Needed: the casing that gathers air round a robot vacuum's impeller and carries its motor, 60,000 a year. Take the impeller's axis on top of the mounting plate as origin, with x right, y ahead and z up. The impeller is 68 mm across, fills z 0.7 to 9.6 and turns clockwise, seen from above, at 13,000 rpm. The motor, 55 g, stands above with its face at z 14.4; it has a centring boss 10 mm across and 2 mm long, and two M2.5 threads at x ±8. The plate offers fixing points for 2.9 mm tapping screws at (39, 37.5), (−39, 37.5) and (−35.5, −26). Air must leave toward −y. There is room for x ±46, forward to y 43.9, and back to a wall of radius 156.5 about a point at y 117. The air is filtered and at room temperature.

Casing and motor mount are one ABS moulding, so the gap round the impeller depends on one piece.

The wall is a spiral of four arcs. It starts 35.4 mm from the axis at the tongue, 1.4 mm off the impeller, and widens clockwise to 43.6 mm, as more air joins. With 1.6 mm of wall it just fits the width. It ends in a straight outlet, 21.6 × 12.4 mm, whose mouth is 32 mm behind the axis.

The roof is 2 mm thick, the length of the motor's boss, and a 10.1 mm hole centres it. The motor's screws go in from inside. With heads 2.1 mm high they clear the impeller by 0.7 mm.

A flat flange of 1.6 mm closes the spiral on the plate and takes three screws. The mouth's face leans 3°, so the two halves of the mould can close on each other there and no slide is needed.

The part in CadQuery (millimetres):

```python
"""Fan scroll. Origin on the fan's axis, 33.6 under the top of the mounting plate."""

from math import radians, tan
import cadquery as cq

WALL = 2.0  # shells
THIN = 1.6  # inner walls and small mouldings
DRAFT = 0.6  # degrees
SHUT_OFF = 3.0  # degrees, where the mould's halves close on each other
CORNER, RIB_CORNER = THIN / 2, 0.6  # radii of inside corners: between walls, and at the root of a rib or blade
SIDES = (1, -1)  # right, left
BIG_CLEAR = 3.2
BODY_R = 160.0
UNDER = 12.0  # floor clearance
FLOOR = UNDER + WALL
BIN_Y = -21.0
BIN_W = 99.0
BIN_RIM = 64.0
BIN_INSET = 0.9
BIN_DRAFT = 1.2
OUTLET_Z = 25.6
GASKET_FITTED = 2.2
FAN_Y, FAN_HALF, FAN_TAIL_R, FAN_MOUTH_Y, PLENUM_TOP = -117.0, 46.0, 156.5, -149.0, 32.0
FAN_BASE_TOP = PLENUM_TOP + THIN
FAN_SCREWS = [(39.0, -79.5), (-39.0, -79.5), (-35.5, -143.0)]
VOLUTE_R, VOLUTE_STEP, TONGUE_X, SCROLL_TOP = 37.6, 2.4, 22.0, 48.0
FAN_BOSS_D = 10.0
FAN_MOTOR_PITCH = 16.0


def both(*points):
    """The points, and their mirror images on the left."""
    return [(side * x, y) for x, y in points for side in SIDES]


def lean(height, angle=DRAFT):
    return height * tan(radians(angle))


def bin_wall(z):
    """From the bin's middle to the outside of its front or rear wall, at that height."""
    return BIN_W / 2 - BIN_INSET - lean(BIN_RIM - z, BIN_DRAFT)


FAN_FACE = BIN_Y - bin_wall(OUTLET_Z) - GASKET_FITTED + lean(OUTLET_Z - FLOOR)


def volute(grow, mouth, start, end):
    """Four arcs that widen clockwise, and a straight outlet toward -y, with sides that lean in from start to end."""
    half, tongue, inset = VOLUTE_STEP / 2, TONGUE_X - grow, lean(end - start)
    radii = [VOLUTE_R - VOLUTE_STEP + grow + k * VOLUTE_STEP for k in range(4)]
    centres = [(-half, -half), (-half, half), (half, half), (half, -half)]
    body = cq.Workplane("XY", origin=(0, 0, start)).rect(VOLUTE_STEP, VOLUTE_STEP).extrude(end - start)
    for k, (radius, (x, y)) in enumerate(zip(radii, centres)):
        quarter = (
            cq.Workplane("XZ")
            .polyline([(0, start), (radius, start), (radius - inset, end), (0, end)])
            .close()
            .revolve(90, (0, 0), (0, 1))
            .rotate((0, 0, 0), (0, 0, 1), 270 - 90 * k)
            .translate((x, y, 0))
        )
        body = body.union(quarter)
    right = half + radii[3]
    outlet = (
        cq.Workplane("XZ", origin=(0, -half, 0))
        .polyline([(tongue, start), (right, start), (right - inset, end), (tongue + inset, end)])
        .close()
        .extrude(-half - mouth)
    )
    return body.union(outlet)


SCROLL_MOUTH = FAN_MOUTH_Y - FAN_Y


def volute_room():
    room = volute(0, SCROLL_MOUTH - 8, FAN_BASE_TOP, SCROLL_TOP - WALL)
    return room.faces(">Z").edges().fillet(CORNER)


def beyond_mouth():
    """What is cut from the scroll's outlet, over its flange, so that the mouth's face leans."""
    foot, far = FAN_BASE_TOP + THIN, SCROLL_MOUTH - 10
    return (
        cq.Workplane("YZ", origin=(TONGUE_X - THIN - 0.1, 0, 0))
        .polyline([(far, foot), (SCROLL_MOUTH, foot), (SCROLL_MOUTH + lean(SCROLL_TOP - foot, SHUT_OFF), SCROLL_TOP), (far, SCROLL_TOP)])
        .close()
        .extrude(FAN_HALF)
    )


def flange():
    """The outline of the mounting plate, with its screw holes, as high as the scroll."""
    height = SCROLL_TOP - FAN_BASE_TOP
    side, rear = FAN_HALF - 0.5, FAN_FACE - FAN_Y - 2.2 - RIB_CORNER
    level = cq.Workplane("XY", origin=(0, 0, FAN_BASE_TOP))
    tail = level.center(0, -FAN_Y).circle(FAN_TAIL_R - 0.3).extrude(height)
    screws = level.pushPoints([(x, y - FAN_Y) for x, y in FAN_SCREWS]).circle(BIG_CLEAR / 2).extrude(height)
    return (
        level.polyline([(-side, -BODY_R), (side, -BODY_R), (side, rear), (-side, rear)])
        .close()
        .extrude(height)
        .edges("|Z")
        .edges(">Y")
        .fillet(1)
        .intersect(tail)
        .cut(screws)
    )


foot = FAN_BASE_TOP + THIN
scroll = cq.Workplane("XY", origin=(0, 0, FAN_BASE_TOP)).circle(3 * FAN_HALF / 2).extrude(THIN)
scroll = scroll.union(volute(THIN, SCROLL_MOUTH - 8, foot, SCROLL_TOP).cut(beyond_mouth()))
scroll = scroll.edges(
    cq.selectors.BoxSelector((-FAN_HALF, -FAN_HALF, foot - 0.1), (FAN_HALF, FAN_HALF, foot + 0.1), boundingbox=True)
).fillet(CORNER)
scroll = scroll.intersect(flange()).cut(volute_room())
scroll = (
    scroll.faces(">Z")
    .workplane(origin=(0, 0, SCROLL_TOP))
    .hole(FAN_BOSS_D + 0.1)
    .pushPoints(both((FAN_MOTOR_PITCH / 2, 0)))
    .hole(2.8)
)

result = scroll
```
